Lever for a two-finger bottle gripper, 30,000 a year. Datum: its pivot, a 3 mm pin; +z toward the bottle, +x away from the gripper's axis.
- Drive: a 3 mm pin at x = 6, z = −38 when shut. It moves 8 mm toward +z to open, and may run 3 mm further back. It pulls with 45 N to shut.
- That stroke must swing the lever by about 5°.
- It carries a springy strip, 14 mm wide and 2.5 thick, whose inner face lies at x = 8.5. The strip has screw holes at z = −8 and 14 and grips about 100 mm beyond the pivot.
- The lever runs in slots 6.3 mm wide.
- Keep clear of a fixed stem at x = −3 from z = 5 to 35, which then widens to x = 6.5 at z = 43, a piston rod at x = −4 below the pivot, and a floor at z = −48. Keep clear too of the crosshead that carries the drive pin: its slot ends at x = −2.5, and it reaches 6 mm above and below the pin.
- Millions of strokes, light grease.

A pin that moves straight can swing a lever through a slanted slot. A slant of 2.5 mm in 8 gives 5.2° over the stroke. It also multiplies: 45 N of pull becomes 144 N across at the pin before friction. The slot runs on past both ends of travel, so it never stops the piston.

The outline is flat, so the blank is laser cut from 6 mm plate, with 0.3 mm of play in the guide slots. The cam slot is then milled to 3.2 mm, because a laser edge would wear the pin.

Shutting stresses the lever most at the lower strip screw: 144 × 30 = 4,320 N mm on a section 10.5 mm deep, where the hole leaves 3 of the 6 mm width, about 78 MPa. 7075-T6 leaves a wide margin for long life, and the grease protects slot and pivot.

The outer edge is straight at x = 8.5, with two M3 threads for the strip. The inner edge at x = −2 clears the stem by 1 mm when shut. With the pin its full 3 mm further back the lever swings in by another 1.4°, which leaves 0.27 mm at its top. Below z = −22 the edge steps back to x = 2.5, which clears the crosshead by 1.7 mm when open, and the tail ends at −45.5, above the floor.

The model, in CadQuery:

```python
"""Finger."""

import math

import cadquery as cq

ROD_OUT = 9
STROKE = 8
RESERVE = 3  # the piston's travel that is left when the strips lie on the bottle
PIVOT_X, PIVOT_Z, FINGER_PIN = 8, 53, 3
CROSSHEAD = (34, 12, 12)
CAM_X = 14
CAM_RISE = 2.5
FINGER_T = 6
BLADE_X = 8.5
BLADE_Z = -20
BLADE_SCREWS = (12, 34)
FINGER_BACK, FINGER_TAIL = -2, -42.5 - RESERVE
FINGER_OUTLINE = [(1.5, FINGER_TAIL), (8.5, FINGER_TAIL), (12.5, -32), (12.5, -25), (BLADE_X, -22), (BLADE_X, 32), (FINGER_BACK, 32), (FINGER_BACK, 6), (-3, 2), (-3, -2),
                  (FINGER_BACK, -6), (FINGER_BACK, -18), (2.5, -22), (2.5, -37)]  # about its pivot
CAM_Z = ROD_OUT + CROSSHEAD[2] / 2


def cam_slot():
    """The slanted slot that turns the crosshead's stroke into a swing."""
    start = cq.Vector(CAM_X - PIVOT_X, CAM_Z - PIVOT_Z)
    run = cq.Vector(CAM_RISE, STROKE)
    shut, wide = start - run * (RESERVE / STROKE + 0.05), start + run * 1.25
    middle = (shut + wide) * 0.5
    width = FINGER_PIN + 0.2
    return (
        cq.Workplane("XZ")
        .center(middle.x, middle.y)
        .slot2D((wide - shut).Length + width, width, math.degrees(math.atan2(run.y, run.x)))
        .extrude(FINGER_T, both=True)
    )


pivot_hole = cq.Workplane("XZ").circle(FINGER_PIN / 2 + 0.05).extrude(FINGER_T, both=True)
screw_holes = (
    cq.Workplane("YZ")
    .pushPoints([(0, BLADE_Z + z) for z in BLADE_SCREWS])
    .circle(1.5)
    .extrude(20, both=True)
)

finger = (
    cq.Workplane("XZ")
    .polyline(FINGER_OUTLINE)
    .close()
    .extrude(FINGER_T / 2, both=True)
    .edges("|Y")
    .fillet(1.5)
    .cut(cam_slot())
    .cut(pivot_hole)
    .cut(screw_holes)
)

result = finger
```
